A crank at the shoulder moves the forearm of a palletizing robot by pulling on this link. Please design the link.

Its two parallel pins are 1,200 mm apart. Each is 42.06 mm thick where the link grips it and turns in bearings outside the link, in a fork with 72 mm between its ears. The pins must not move in the link.

The pull is 21 kN at rest and can reach 44 kN in a brake stop. The lower arm lies in front of the link, in the same plane. When the arms fold onto their last stop, the line between the pins comes within 134 mm of that arm's centre line, and polyurethane buffers reach 92 mm back from it. Behind the link there is room. Customers like to clamp hoses to it. It works indoors; we need 200 a year.

At the last stop, 134 - 92 = 42 mm remain in front of the pin line. A straight beam 146 mm wide would reach 73 mm forward and touch the buffers. So the link bows backward: at mid-length it lies between 72 and 218 mm behind the pin line.

The bow costs bending. In the middle, 21 kN acts 145 mm off centre, which is 3.0 kN m. The section is 146 x 42 mm with a 10 mm deep panel sunk into each side, and sees about 29 MPa at rest and 61 in a brake stop.

That shape suits a sand casting in ductile iron, parted along its middle plane with 2° of draft. The eyes are 60 wide, which leaves 6 mm to each ear. Their bores are 42, so the pins are pressed in with 0.06 mm. Two raised pads on one side have M6 threads for hose clamps.

The part in FreeCAD (millimetres):

```python
"""Drive link."""

import math
import FreeCAD as App
import Part
from FreeCAD import Vector


def polar(radius, angle, about=(0, 0)):
    return about[0] + radius * math.cos(math.radians(angle)), about[1] + radius * math.sin(math.radians(angle))


AXIS = (0, 0)
BOTH = (1, -1)
ARM_LENGTH = 1200
M6_PITCH, M6_DRILL = 1, 5  # ISO 261
STOCK = 3  # left on cast faces for machining
DRAFT = 2
BREAK = 1  # chamfer round a casting's milled face
LEAD = 0.8  # lead-in chamfers
POINT = math.tan(math.radians(31))  # a drill's 118 degree point


def turned(profile, at, y, way):
    """A solid about an axis along y from its half section (radius, height); heights count out of the face at y."""
    points = [Vector(at[0] + r, y + way * h, at[1]) for r, h in profile]
    face = Part.Face(Part.makePolygon(points + points[:1]))
    return face.revolve(Vector(at[0], y, at[1]), Vector(0, 1, 0), 360)


def spot(at, y, way, d):
    """A round face, cleared of what stands on it."""
    return Part.makeCylinder(d / 2, STOCK + 1, Vector(at[0], y, at[1]), Vector(0, way, 0))


def seat(at, y, way, d, depth):
    """A round bore with a lead-in chamfer."""
    return turned([(0, 0), (d / 2 + LEAD, 0), (d / 2, -LEAD), (d / 2, -depth), (0, -depth)], at, y, way)


def drilled(at, y, way, d, depth):
    return turned([(0, 1), (d / 2, 1), (d / 2, -depth), (0, -depth - POINT * d / 2)], at, y, way)


def tapped(at, y, way, size, depth):
    major, core, deep = size / 2, M6_DRILL / 2, depth + 3 * M6_PITCH
    return turned([(0, 1), (major, 1), (major, -depth), (core, -depth), (core, -deep), (0, -deep - POINT * core)],
                  at, y, way)


def tooling(at, half, sunk=8, wide=20):
    """Holes by which a casting is screwed to the machine's table, sunk under a face that is milled"""
    through = Part.makeCylinder(9 / 2, 2 * half, Vector(at[0], -half, at[1]), Vector(0, 1, 0))
    return through.multiFuse([drilled(at, way * half, way, wide, sunk) for way in BOTH])


def wrap(circles, y, inset=0):
    """An outline drawn anticlockwise round circles (x, z, radius); a negative radius is a hollow."""
    circles = [(x, z, r - inset) for x, z, r in circles]
    ways = [math.atan2(b[1] - a[1], b[0] - a[0]) + math.asin((a[2] - b[2]) / math.dist(a[:2], b[:2]))
            for a, b in zip(circles, circles[1:] + circles[:1])]

    def touch(circle, way):
        return Vector(circle[0] + circle[2] * math.sin(way), y, circle[1] - circle[2] * math.cos(way))

    edges = []
    for k, circle in enumerate(circles):
        start, end = touch(circle, ways[k - 1]), touch(circle, ways[k])
        normal = Vector(0, -math.copysign(1, circle[2]), 0)
        curve = Part.Circle(Vector(circle[0], y, circle[1]), normal, abs(circle[2]))
        edges.append(Part.ArcOfCircle(curve, curve.parameter(start), curve.parameter(end)).toShape())
        edges.append(Part.LineSegment(end, touch(circles[(k + 1) % len(circles)], ways[k])).toShape())
    return Part.Wire(edges)


def edges_at(solid, y):
    return [e for e in solid.Edges if abs(e.CenterOfMass.y - y) < 1e-4]


def drafted(circles, y, depth, edge, angle=DRAFT):
    """A side view that narrows from y over a depth (+ to the left), its far edge rounded."""
    inset = abs(depth) * math.tan(math.radians(angle))
    solid = Part.makeLoft([wrap(circles, y), wrap(circles, y + depth, inset)], True, True)
    if edge:
        solid = solid.makeFillet(edge, edges_at(solid, y + depth))
    return solid


def cast_eye(at, radius, height):
    """A round eye whose far face is chamfered deeper than its stock, so that milling leaves no square edge."""
    top = radius - height * math.tan(math.radians(DRAFT))
    eye = Part.makeCone(radius, top, height, Vector(at[0], 0, at[1]), Vector(0, -1, 0))
    return eye.makeChamfer(STOCK + BREAK, edges_at(eye, -height))


DRIVE_EYE_HALF = 30
DRIVE_SEAT = 42
ARM_TOP = (0, ARM_LENGTH)
DRIVE_LINK_SIDE = ((*AXIS, 46), (488, 440, -560), (488, 760, -560), (*ARM_TOP, 46), (360, 750, 578), (360, 450, 578))
DRIVE_LINK_POCKETS = (((-146, 440, 50), (-146, 760, 50)), ((-70, 142, 38), (-124, 276, 46)), ((-124, 924, 46), (-70, 1058, 38)))
DRIVE_LINK_HALF = 21
DRIVE_LINK_PADS = [(-138, z) for z in (356, 844)]  # for the user's hose clamps
PAD_FACE = DRIVE_LINK_HALF + 3

# A flat link, alike on both sides of its parting: a beam, round eyes and sunk panels
half = drafted(DRIVE_LINK_SIDE, 0, -DRIVE_LINK_HALF, 6)
for at in (AXIS, ARM_TOP):
    half = half.fuse(cast_eye(at, 55, DRIVE_EYE_HALF + STOCK))
for pocket in DRIVE_LINK_POCKETS:
    half = half.cut(drafted(pocket, -DRIVE_LINK_HALF - 1, 10 + 1, 5, 6))
link = half.fuse(half.mirror(Vector(0, 0, 0), Vector(0, 1, 0))).removeSplitter()
for x, z in DRIVE_LINK_PADS:
    link = link.fuse(drafted(((x - 18, z, 11), (x + 18, z, 11)), PAD_FACE - 4, 4, 0, 20))
link = link.removeSplitter()

for at in (AXIS, ARM_TOP):
    for way in BOTH:
        link = link.cut(spot(at, way * DRIVE_EYE_HALF, way, 116))
    link = link.cut(seat(at, DRIVE_EYE_HALF, 1, DRIVE_SEAT, 2 * DRIVE_EYE_HALF))
for at, radius, angle in ((AXIS, 39, 120), (ARM_TOP, 39, -120)):
    link = link.cut(tooling(polar(radius, angle, at), DRIVE_EYE_HALF, wide=18))
for x, z in DRIVE_LINK_PADS:
    for dx in (-18, 18):
        link = link.cut(tapped((x + dx, z), PAD_FACE, 1, 6, 12))

result = link.removeSplitter()
Part.show(result)
```
